To free a locking pin on a squat rack, the user pulls it 12 mm with two fingers against a spring that reaches 37 N. The grip, 10,000 a year, seats on the pin's 10 mm shoulder, beyond which the pin is threaded M8 and ends after 19 mm; behind the shoulder, a fixed guide 25 mm across ends 1 mm away and its 28 mm housing 8 mm away. Hands may be sweaty, and the rack may stand in an unheated garage.

A T lets one finger pull on each side of the pin. It is injection moulded in PA6-GF30, which can hold a cut thread.

The T is 60 mm wide, so each horn reaches 16 mm beyond the side of the housing, enough for a finger. The horns are hollowed on the pulling side to a 17 mm radius. Overall it is 26 mm deep and 15 mm thick.

A 14 mm hub seats on the pin's shoulder. The hole is opened to 8.4 mm for the first 3 mm, to clear the thread's run-out, and then tapped M8 to a depth of 21 mm. The pin ends at 19 mm, so the hub meets the shoulder before the thread bottoms.

The horns are cored from one face, leaving 2 mm walls and a 2.5 mm closed face. That keeps the horns' sections even. The middle stays thicker, with 3.6 mm at the sides of the moulded 6.8 mm hole and up to 6.9 mm at the corners, so the first mouldings must be checked there for sink marks and voids. The core hole is moulded by a side pin and tapped afterwards.

CAD program (OpenSCAD, mm):

```openscad
// Handle. The hub's face lies on y = 0, and the horns curve back for two fingers.

$fn = 96;

SKIN = 2.5;
THIN_SKIN = 2;
DRAFT = 0.5;
SLIP = 0.4;
RELIEF_L = 2;
SHANK = 8;
SHANK_CORE = 6.8;
SHANK_THREAD = 16;
RUN_OUT = 3;
HANDLE_W = 60;
HANDLE_T = 15;
HANDLE_L = 26;
HUB = 14;
HUB_L = 5;
HORN = 13;
HORN_T = 6;
FINGER_R = 17;
HANDLE_THREAD = RUN_OUT + SHANK_THREAD + RELIEF_L;

eps = 0.01;

// centre of the finger's arc, from the hub's corner to the horn's tip
chord = [HANDLE_W / 2 - HANDLE_T / 2, HORN - HUB_L];
finger = [HANDLE_T / 2, HUB_L] + chord / 2
    + sqrt(pow(FINGER_R, 2) - pow(norm(chord) / 2, 2)) * [chord.y, -chord.x] / norm(chord);

// radius of the arc across the back
back_sag = HANDLE_L - HORN - HORN_T;
back_r = (pow(HANDLE_W / 2, 2) + pow(back_sag, 2)) / (2 * back_sag);

// box that narrows on all four sides as it rises
module drafted_box(from, to, h, draft) {
    size = to - from;
    d = 2 * h * tan(draft);
    translate((from + to) / 2)
        linear_extrude(height = h, scale = [(size.x - d) / size.x, (size.y - d) / size.y])
            square(size, center = true);
}

// the outline between x1 and x2, set in by inset and narrowing as it rises
module horns(x1, x2, h, draft, inset = 0) {
    t = tan(draft);
    difference() {
        intersection() {
            drafted_box([x1, HUB_L + inset], [x2, 2 * HANDLE_L], h, draft);
            translate([0, HANDLE_L - back_r, 0])
                cylinder(h = h, r1 = back_r - inset, r2 = back_r - inset - h * t, $fn = 360);
        }
        for (side = [-1, 1])
            translate([side * finger.x, finger.y, -eps])
                cylinder(
                    h = h + 2 * eps,
                    r1 = FINGER_R + inset - eps * t,
                    r2 = FINGER_R + inset + (h + eps) * t
                );
    }
}

module body() {
    for (side = [0, 1])
        mirror([0, 0, side])
            horns(-HANDLE_W / 2, HANDLE_W / 2, HANDLE_T / 2, 2 * DRAFT);
    rotate([-90, 0, 0])
        cylinder(h = 2 * HUB_L, d = HUB);
}

module core() {
    for (side = [0, 1])
        mirror([side, 0, 0])
            translate([0, 0, -HANDLE_T / 2 - eps])
                horns(HUB / 2, HANDLE_W / 2 - THIN_SKIN, HANDLE_T - SKIN + eps, DRAFT, THIN_SKIN);
}

// hole along y, from the hub's face
module bore(d, depth) {
    rotate([-90, 0, 0])
        translate([0, 0, -eps])
            cylinder(h = depth + eps, d = d);
}

difference() {
    body();

    // cored out from below
    core();

    bore(SHANK + SLIP, RUN_OUT);
    bore(SHANK, HANDLE_THREAD);
    bore(SHANK_CORE, HANDLE_L - SKIN);
}
```
